A Schuko socket needs sprung earth contacts on both sides of its well, joined to one earth wire.
- Datum: centre of the well's mouth, z inward, y through both contacts.
- The plug's earth faces are 32 apart. Contacts stand 29 apart when free, open to 33, and press with 5 N or more each.
- Earth must touch before the pins, which make contact with the plug about 11 mm deep.
- Seat: a groove 7 wide, its floor at z 19.3, dropping 0.7 beyond y ±14. Side channels, also 7 wide, end at y ±23.3. Between them the plug fills a bore of 39.
- Fixings: a 2 mm peg at the centre, and a rivet with a 2.6 neck at y −9.
- Fault current, and 16 A in tests; at least 1.5 mm² of metal everywhere.
- 100,000 a year.

One piece does both contacts and the link between them, so a single joint serves the earth wire. I stamp it from phosphor bronze 0.5 thick, which springs well, and nickel plate it. A flat bridge 6 wide lies in the groove; at each end an arm turns toward the mouth and folds back inward as a hook.

The hooks touch the plug about 8 mm behind the mouth at the latest, ahead of the pins. The arms run at about y 19 to 20, in the side channels, with over 3 mm behind them to bend into. They narrow from 6 to 3.6 toward the hooks, where the bending moment is smaller. The bridge's ends spring as well, over the deeper parts of the groove.

The least section is beside the rivet: (6 − 2.6) × 0.5 = 1.7 mm². Bends have an inside radius of 1.2, more than twice the thickness, so that the bronze doesn't crack.

The part in CadQuery (millimetres):

```python
"""Earth strip. A bridge across the well's floor, whose two hooked arms are the side clips."""

import math

import cadquery as cq

BOSS_Y = 26
GROOVE_Z, RIVET_Y = 19.3, -9
BEND_R = 1.2
EARTH_T, EARTH_W, HOOK_W, TAPER_Z, PEG_HOLE, RIVET_HOLE = 0.5, 6, 3.6, (12, 17), 2.1, 2.6
EARTH_PATH = 17.4, [(-87, 13.4), (-156, 4.2), (-50, 1.2)]  # the hooks stand 29 apart, CEE 7/3


def beside(point, distance, heading):
    """The point at a distance to the left of a heading in degrees."""
    a = math.radians(heading)
    return point[0] - distance * math.sin(a), point[1] + distance * math.cos(a)


def strip_section(start, path, thickness):
    """Half a strip whose middle follows a path of right-hand bends from start."""
    radius = BEND_R + thickness / 2
    end, heading = (path[0], start), 0
    bends = []
    for turn, length in path[1]:
        centre = beside(end, -radius, heading)
        bends.append((centre, heading, heading + turn))
        heading += turn
        y, z = beside(centre, radius, heading)
        a = math.radians(heading)
        end = y + length * math.cos(a), z + length * math.sin(a)

    section = cq.Workplane("YZ").moveTo(0, start + thickness / 2)
    outer = BEND_R + thickness
    for centre, a, b in bends:
        section = section.lineTo(*beside(centre, outer, a)).threePointArc(
            beside(centre, outer, (a + b) / 2), beside(centre, outer, b)
        )
    section = section.lineTo(*beside(end, thickness / 2, heading))
    section = section.lineTo(*beside(end, -thickness / 2, heading))
    for centre, a, b in reversed(bends):
        section = section.lineTo(*beside(centre, BEND_R, b)).threePointArc(
            beside(centre, BEND_R, (a + b) / 2), beside(centre, BEND_R, a)
        )
    return section.lineTo(0, start - thickness / 2).close()


strip = (
    strip_section(GROOVE_Z - EARTH_T / 2, EARTH_PATH, EARTH_T)
    .extrude(EARTH_W / 2, both=True)
    .mirror("XZ", union=True)
)

# the arms narrow toward the hooks
taper = (
    cq.Workplane("XZ")
    .polyline([(HOOK_W / 2, 0), (EARTH_W, 0), (EARTH_W / 2, TAPER_Z[1]), (HOOK_W / 2, TAPER_Z[0])])
    .close()
    .extrude(BOSS_Y, both=True)
)
strip = strip.cut(taper).cut(taper.mirror("YZ"))

strip = (
    strip.copyWorkplane(cq.Workplane("XY", origin=(0, 0, GROOVE_Z)))
    .pushPoints([(0, 0)])
    .hole(PEG_HOLE)
    .pushPoints([(0, RIVET_Y)])
    .hole(RIVET_HOLE)
)

result = strip
```
